- The frame of a 5 inch woofer: it holds magnet, cone and suspension in line. 20,000 a year.
- Datum: front face of its mounting flange, z rearward, radii from the axis.
- Baffle: opening of 58 mm radius; four 3.5 mm screws at 66 mm radius; a foam seal from 58.3 to 62.2 mm behind the flange.
- Surround: glued to the front face out to 62 mm radius.
- Spider: glued on a flat at z = 24, radii 37 to 42 mm.
- Motor: a plate with its face at z = 33.8 and four M3 threads at 21.5 mm radius. A coil of 13.2 mm radius passes through.
- A tag strip is held by one 3 mm rivet on the side.
- The motor weighs 0.77 kg; allow eight times that, 60 N.
- Air behind the cone must reach the cabinet, which is closed and may be damp.

Every interface is a ring about one axis, at growing depth, so a stepped drawn cup fits them all. I draw it from 0.8 mm DC01 steel in two stages. The bends keep an inner radius of three thicknesses so that the sheet does not tear.

The flange reaches 71 mm radius, outside the screws. The wall passes the baffle's opening with over 2 mm to spare. A shelf at z = 24 takes the spider, and the floor at z = 33 puts its back against the motor plate. The floor's opening has 15.5 mm radius, 2.3 mm clear of the coil.

Ten 15 mm windows in the sloping wall let the air through. They total 1,770 mm2, about a fifth of the cone's area, which is modest but leaves broad webs to hold the motor. They are pierced after drawing, so they stay round. The rivet's hole lies between two of them. Zinc and paint keep rust off.

The part in CadQuery (millimetres):

```python
"""Basket."""

from math import copysign, radians, sin, tan
import cadquery as cq

BASKET_T = 0.8
FLANGE_R = 71
WOOFER_PCD_R = 66
SHELF_Z = 24
FLOOR_Z = 33
BASKET = [(FLANGE_R, 0), (55.5, 0), (54.5, 6), (45, SHELF_Z), (35, SHELF_Z), (29, FLOOR_Z), (15.5, FLOOR_Z)]
WINDOW_D, WINDOW_COUNT = 15, 10
MOTOR_PCD_R = 21.5
RIVET_D = 3

SPOKE_ANGLE = 45
SPOKE_MID = [(a + b) / 2 for a, b in zip(*BASKET[2:4])]
SPOKE = cq.Plane(
    origin=(0, *SPOKE_MID),
    xDir=(1, 0, 0),
    normal=(0, BASKET[3][1] - BASKET[2][1], BASKET[2][0] - BASKET[3][0]),
)


def rounded_corners(points, radius, offset=0):
    """Start, middle and end of each corner's arc, on a line moved to its right by offset."""
    arcs = []
    for before, corner, after in zip(points, points[1:], points[2:]):
        p = cq.Vector(*corner)
        u = (cq.Vector(*before) - p).normalized()
        v = (cq.Vector(*after) - p).normalized()
        middle = (u + v).normalized()
        half = u.getAngle(v) / 2
        centre = p + middle * (radius / sin(half))
        r = radius - copysign(offset, u.cross(v).z)
        start = centre + (p + u * (radius / tan(half)) - centre).normalized() * r
        end = centre + (p + v * (radius / tan(half)) - centre).normalized() * r
        arcs.append([(q.x, q.y) for q in (start, centre - middle * r, end)])
    return arcs


def skin(points, radius, thickness):
    """A thin wall on one side of a line in (r, z), turned about the axis."""
    wall = cq.Workplane("XZ").moveTo(*points[0])
    for start, middle, end in rounded_corners(points, radius):
        wall = wall.lineTo(*start).threePointArc(middle, end)
    wall = wall.lineTo(*points[-1]).lineTo(points[-1][0], points[-1][1] + thickness)
    for start, middle, end in reversed(rounded_corners(points, radius, thickness)):
        wall = wall.lineTo(*end).threePointArc(middle, start)
    wall = wall.lineTo(points[0][0], points[0][1] + thickness).close()
    return wall.revolve(360, (0, 0, 0), (0, 1, 0))


def spoke_cutter(radius, height, angle):
    """A cylinder square to the sloping wall, at an angle about the axis."""
    cutter = cq.Workplane(SPOKE).circle(radius).extrude(height / 2, both=True)
    return cutter.rotate((0, 0, 0), (0, 0, 1), angle - 90)


def bolt_holes(pcd_r, radius):
    return (
        cq.Workplane("XY")
        .polarArray(pcd_r, 45, 360, 4)
        .circle(radius)
        .extrude(2 * FLOOR_Z, both=True)
    )


def make_basket():
    basket = skin(BASKET, 4 * BASKET_T, BASKET_T)
    for k in range(WINDOW_COUNT):
        angle = SPOKE_ANGLE + 360 / WINDOW_COUNT * (k + 0.5)
        basket = basket.cut(spoke_cutter(WINDOW_D / 2, 5, angle))
    basket = basket.cut(bolt_holes(WOOFER_PCD_R, 2))
    basket = basket.cut(bolt_holes(MOTOR_PCD_R, 1.7))
    return basket.cut(spoke_cutter(RIVET_D / 2 + 0.05, 4, SPOKE_ANGLE))


result = make_basket()
```
